A toy's wheel must roll forward and never back. This small part locks it.

Datum: centre of the wheel; x along the axle, y backward, z up. The foot always stays level.
- The wheel has 16 ratchet teeth, 3.7 mm to 4.7 mm in radius, from x −4.1 to x −1.4. Next to them is a flange of 5.4 mm radius, then a tyre of 6.5 mm radius.
- The part turns on a 2 mm steel pin at y 3.2, z 9.6, between cheeks at x ±4.4.
- It must drop into each tooth without a spring and click over when the wheel rolls forward.
- Locked, it holds the toy's whole weight of 3.3 N as a push at the tyre, about 5 N at a tooth.
- No grease can be counted on, and fluff gets in.
- Number needed: 800,000 a year.

With no spring, weight has to do the work. Most of the body lies in front of the pin, so it always falls toward the wheel and lays its tip behind a tooth.

The tip meets the wheel above and ahead of the axle. When the wheel tries to turn back, the tooth pushes the tip toward the pin, so the pawl is in compression, and the line of the force draws the tip further in.

The arm is 1.9 mm thick and runs only over the teeth, 0.7 mm clear of the flange. Its hub is 8.1 mm long between cheeks 8.8 mm apart, so the light part can tilt and wander only a little. At 4.2 mm across, the hub passes the tyre with 1.5 mm to spare.

Acetal slides on steel without grease, and the pawl clicks only lightly over the wheel. The bore is 2.15 mm, loose enough to fall freely. One side is flat, which gives the mould its parting.

The model, in CadQuery:

```python
"""Pawl. Drawn about its pin, with x backward, y up and z along the axle from the wheel's middle; its weight lays its tip behind a tooth."""

import math
import cadquery as cq

WHEEL_HALF = 4.1
RATCHET = (16, 3.7, 4.7)
RATCHET_WIDE = 2.7
PAWL_PIVOT = (3.2, 9.6)
PAWL_AT = 121


def on_wheel(r, a):
    angle = math.radians(PAWL_AT + a)
    return (r * math.cos(angle) - PAWL_PIVOT[0], r * math.sin(angle) - PAWL_PIVOT[1])


count, low, high = RATCHET
base = cq.Workplane("XY", origin=(0, 0, 0.1 - WHEEL_HALF))
post = base.circle(4.2 / 2).extrude(2 * WHEEL_HALF - 0.1, taper=0.5)
pawl = (
    base.polyline([
        on_wheel(low + 0.12, -1.5),
        on_wheel(high + 0.01, 3 - 360 / count),
        (0.6, -1.6),
        (-0.4, 1.9),
        (-5.2, -1.4),
        on_wheel(high + 0.9, -1.5),
    ])
    .close()
    .extrude(RATCHET_WIDE - 0.8)
    .union(post)
    .faces(">Z")
    .workplane(origin=(0, 0, WHEEL_HALF))
    .hole(2.15)
)

result = pawl
```
